Design the removable nose cover of an outdoor robot, over its fans, cameras and sockets. Dimensions are in mm from the robot's middle at ground level.

- It meets a centre cover that ends 147.5 forward. That cover's top is 433 up and ±264 wide, slopes to ±310 at 399 up, then drops upright.
- A window frame, 391.2 x 44.2 with 8.6 corners, sits in the front face, centred 357 up.
- A socket surround, 83.2 x 41.2 with 6.6 corners, sits in each flank at 206 forward, 368 up.
- Each flank meets a bracket with two M4 threads, 29 apart vertically, at 373 forward, 369 up.
- Two ears of the frame under the cover's top, at ±225 across, reach 169 forward; their undersides are 419.5 up. They hold the cover's rear edge down.
- The fans draw 70 m³/h out of the nose. It comes in through both flanks near 340 forward, and from below, where the nose is open round the dampers.
- Room: 480 forward, ±320 across. Under its flanks the tyres sweep up to about 336.
- Sun, rain and knocks; 100 a year.

A hollow cover more than 600 mm wide, at 100 a year, suits vacuum forming: one simple tool, where an injection mould of this size would not pay back. ASA stands sunlight. The wall is 3 mm.

The faces are flat facets that carry on the lines of the centre cover, with a 0.5 mm gap at the seam. Forming sets the rest: upright faces lean by 1° to release from the tool, and outside edges have a 10 mm radius so that the sheet can follow them.

The lower rim is trimmed at 340 mm beside the tyres and falls to 305 mm across the front, where there is room. The window and socket openings leave 0.4 mm all round their inserts.

Air enters through 59 holes of 3.5 mm in each flank, which keep out stones that an open slot would pass. All 118 holes open only 1135 mm²: the whole 70 m³/h would pass them at 17 m/s, which takes at least 176 Pa, more than small axial fans give. Most of the air therefore comes from below, and the openings round the dampers must stay free. Two 4.5 mm holes a side take the bracket screws. Two hooks, made apart and bonded under the top, slide rearward under the frame's ears and hold the rear edge.

CAD program (CadQuery, mm):

```python
"""Front shell."""

import math
import cadquery as cq

HALF, NOSE, DECK, BELLY = 310, 463, 433, 169
SEAM = 148
SHOULDER = 399
DECK_HALF = 264
WAIST = 340
FACE_HALF = 214
CORNER_Y = 397
CORNER_Z = 387
BROW_Y = 414
FACE_LOW = 305
SKIN = 3
EDGE_R = 10
GAP = 0.5
DRAFT = 1  # the shells' upright faces lean in by this angle
WINDOW_W = 392
WINDOW_H = 45
WINDOW_R = 9
WINDOW_Z = 357
SHELL_SCREW_Y, SHELL_SCREW_Z, SHELL_SCREW_PITCH = -373, 369, 29
GRILLE_Y, GRILLE_PITCH, GRILLE_HOLE = -340, 5.2, 3.5
PORT_Y, PORT_Z, PORT_W, PORT_H, PORT_R = -206, 368, 84, 42, 7
CLEAR = {2.5: 2.9, 3: 3.4, 4: 4.5, 5: 5.5, 6: 6.6, 8: 8.4, 10: 10.2}
X, Y, Z = cq.Vector(1, 0, 0), cq.Vector(0, 1, 0), cq.Vector(0, 0, 1)
LEAN = math.tan(math.radians(DRAFT))


def on_flank(sx, y, z):
    """A place on the front shell's side: x rearward, z along the robot's +x on the left and -x on the right."""
    return cq.Plane((sx * (HALF + GAP + (SHOULDER - z) * LEAN), y, z), xDir=Y, normal=(sx, 0, LEAN))


def on_face(x, z):
    """A place on the front shell's face: x to the left, y up, z forward."""
    return cq.Plane((x, -NOSE - (SHOULDER - z) * LEAN, z), xDir=X, normal=(0, -1, LEAN))


def facet(a, b, c):
    """The plane through three points, looking out of the nose."""
    a, b, c = cq.Vector(a), cq.Vector(b), cq.Vector(c)
    normal = (b - a).cross(c - a)
    return cq.Plane(a, normal=normal if normal.dot(a - cq.Vector(0, -250, 360)) > 0 else normal * -1)


def beyond(plane, offset=0):
    """A block that fills the space on the plane's outer side."""
    return cq.Workplane(plane).workplane(offset=offset).rect(3000, 3000).extrude(1500)


def nose_core():
    """The body inside the nose's planes, EDGE_R smaller all over, with sharp edges."""
    flank = HALF + GAP
    planes = [cq.Plane((0, 0, DECK)), on_face(0, SHOULDER), facet((0, -NOSE, SHOULDER), (1, -NOSE, SHOULDER), (0, -BROW_Y, DECK))]
    for s in (1, -1):
        a, b = cq.Vector(s * FACE_HALF, -NOSE, CORNER_Z), cq.Vector(s * flank, -CORNER_Y, CORNER_Z)
        inward = Z.cross(b - a).normalized() * s
        planes += [on_flank(s, 0, SHOULDER), facet((s * flank, 0, SHOULDER), (s * flank, 1, SHOULDER), (s * (DECK_HALF + GAP), 0, DECK)),
                   facet(a, b, a + Z + inward * LEAN), facet(a, b, a + Z * (DECK - CORNER_Z) + inward * 49)]
    core = cq.Workplane(origin=(0, -400, BELLY)).box(900, 600, 2 * DECK - BELLY, centered=(True, True, False))
    for plane in planes:
        core = core.cut(beyond(plane, -EDGE_R))
    return core


def grown(core, amount):
    """The core made larger all over, its edges rounded."""
    skins = core.solids().shell(amount).shells().vals()
    outer = max(skins, key=lambda s: s.BoundingBox().DiagonalLength)
    return cq.Workplane(obj=cq.Solid.makeSolid(outer))


RIM_CLIP, RIM_CORNER = (203, 315), (304, -402)  # the rim starts to rise at x 203 and leaves the face at z 315; it reaches the waist at x 304, y -402

# what the rising rim takes away from the lower edge
a, b = cq.Vector(FACE_HALF, -NOSE, RIM_CLIP[1]), cq.Vector(*RIM_CORNER, WAIST)
scrap = (
    cq.Workplane("XZ")
    .polyline([
        (RIM_CLIP[0], FACE_LOW),
        (400, FACE_LOW),
        (400, WAIST),
        (RIM_CLIP[0] + (WAIST - FACE_LOW) * (FACE_HALF - RIM_CLIP[0]) / (RIM_CLIP[1] - FACE_LOW), WAIST),
    ])
    .close()
    .extrude(2 * NOSE)
    .cut(beyond(cq.Plane(a, normal=(b - a).cross(Z.cross(b - a)))))
    .mirror("YZ", union=True)
)

core = nose_core()
shell = (
    grown(core, EDGE_R)
    .cut(grown(core, EDGE_R - SKIN))
    .intersect(cq.Workplane("XZ", origin=(0, -SEAM, FACE_LOW)).box(900, 200, 600, centered=(True, False, False)))
    .cut(scrap)
)

# shell screws, square to the leaning flanks
for sx in (1, -1):
    shell = shell.cut(
        cq.Workplane(on_flank(sx, SHELL_SCREW_Y, SHELL_SCREW_Z))
        .workplane(offset=-10)
        .pushPoints([(0, v * SHELL_SCREW_PITCH / 2) for v in (-1, 1)])
        .circle(CLEAR[4] / 2)
        .extrude(20)
    )

GRILLE = [(u, v) for row in range(-4, 5) for k in range(-4, 5) for u, v in [((k + row % 2 / 2) * GRILLE_PITCH, row * GRILLE_PITCH * 0.85)] if abs(u) < 19 and abs(u) + abs(v) < 29]

window = (
    cq.Workplane("XZ", origin=on_face(0, WINDOW_Z).origin)
    .box(WINDOW_W, WINDOW_H, 4 * SKIN)
    .edges("|Y")
    .fillet(WINDOW_R)
)

# the ports and grilles go through both flanks
ports = (
    cq.Workplane("YZ", origin=(0, PORT_Y, PORT_Z))
    .box(PORT_W, PORT_H, 2 * (HALF + 10))
    .edges("|X")
    .fillet(PORT_R)
)
grilles = (
    cq.Workplane("YZ", origin=(-HALF - 10, GRILLE_Y, SHELL_SCREW_Z))
    .pushPoints(GRILLE)
    .circle(GRILLE_HOLE / 2)
    .extrude(2 * (HALF + 10))
)

result = shell.cut(window).cut(ports).cut(grilles)
```
